Two sloping members carry a sweeper's solar roof and the upper edges of its body shells.

Places are in mm up the 30° slope from the module's lower edge:
- Underneath, posts 30 mm square at 4 and 1,009. The upper end meets the vertical face of a third post at 2,134.
- Module on 3 mm pads, with M6 bolts at 400 and 1,700 that can only be put in from below.
- Nose cover: M6 screws from above at −53 and −156.
- Shell: screws from the side at −100, 250, 800, 1,350 and 1,950, each inside a welded 18 mm sleeve so that it can float.
- Cross ties are welded in at 120 and 1,100.
- Load: 600 N at each module bolt, from snow or wind.
- Outdoors; the frame is coated after welding.
- 600 a year.

The posts are 30 mm square, so the same width makes flush welds: 30 × 30 × 2 mm tube in S235. It runs from −180, which covers the nose screws, to the upper post, where it is mitred at 30° to meet the upright face.

The worst place is the bolt at 1,700, between supports 1,125 mm apart. 600 N there gives 160 N·m. With the bolt's holes and the rounded corners taken off, the modulus is about 1,320 mm³ and the stress 121 MPa, about half the steel's yield.

For the module, the upper wall has 6.6 mm holes and the lower wall 11.5 mm ones. The bolt's head passes the lower wall and bears on the upper, so tightening doesn't crush the tube. The nose screws get 9 mm holes for rivet nuts.

The 18.2 mm cross holes for the sleeves lie at mid-height, where bending stress is least. All of them go through both walls, so one piece fits either side.

The model, in CadQuery:

```python
"""Rafter, drawn level: y runs up the slope from the module's lower edge, and z = 0 is the tube's mid-height."""

import math
import cadquery as cq

CLEAR = {3: 3.4, 4: 4.5, 5: 5.5, 6: 6.6, 8: 9, 10: 11, 12: 13.5}
RIVET_NUT = {4: 6, 6: 9, 8: 11, 10: 13}
SLOPE = math.radians(30)
MODULE_H = 35
MODULE_BOLTS = (400, 1700)
PAD_T = 3
RIB_ROOF_SCREWS = (-100, 250, 800, 1350, 1950)
NOSE_SCREWS = (-53, -156)
SHELL_SLEEVE_HOLE = 18.2
HEAD_WAY = 11.5  # an M6 screw's head passes the near wall of a tube and bears on the far one
POST = 30
POST_T = 2
TAIL_POST_Y = 1890
RAFTER_N, RAFTER_START = -MODULE_H - PAD_T - POST / 2, -180
RAFTER_END = (TAIL_POST_Y - POST / 2 + RAFTER_N * math.sin(SLOPE)) / math.cos(SLOPE)


def bar(size, radius, length):
    """A square bar with rounded corners, up the slope from the rafter's lower end."""
    return (
        cq.Workplane("XZ", origin=(0, RAFTER_START, 0))
        .rect(size, size)
        .extrude(-length)
        .edges("|Y")
        .fillet(radius)
    )


def drill(diameter, depth, points, z):
    """Tools for upright holes, from points at a height; a negative depth goes down."""
    return cq.Workplane("XY", origin=(0, 0, z)).pushPoints(points).circle(diameter / 2).extrude(depth)


length = RAFTER_END - RAFTER_START + POST
rafter = bar(POST, 1.5 * POST_T, length).cut(bar(POST - 2 * POST_T, 0.5 * POST_T, length))

# the upper end is cut plumb
run = POST * math.tan(SLOPE)
waste = (
    cq.Workplane("YZ")
    .polyline([
        (RAFTER_END - run, -POST),
        (RAFTER_END + 2 * POST, -POST),
        (RAFTER_END + 2 * POST, POST),
        (RAFTER_END + run, POST),
    ])
    .close()
    .extrude(POST, both=True)
)
sleeve_holes = (
    cq.Workplane("YZ")
    .pushPoints([(along, 0) for along in RIB_ROOF_SCREWS])
    .circle(SHELL_SLEEVE_HOLE / 2)
    .extrude(POST / 2, both=True)
)

result = (
    rafter.cut(waste)
    .cut(drill(CLEAR[6], -POST_T, [(0, along) for along in MODULE_BOLTS], POST / 2))
    .cut(drill(HEAD_WAY, POST_T, [(0, along) for along in MODULE_BOLTS], -POST / 2))
    .cut(drill(RIVET_NUT[6], -POST_T, [(0, along) for along in NOSE_SCREWS], POST / 2))
    .cut(sleeve_holes)
)
```
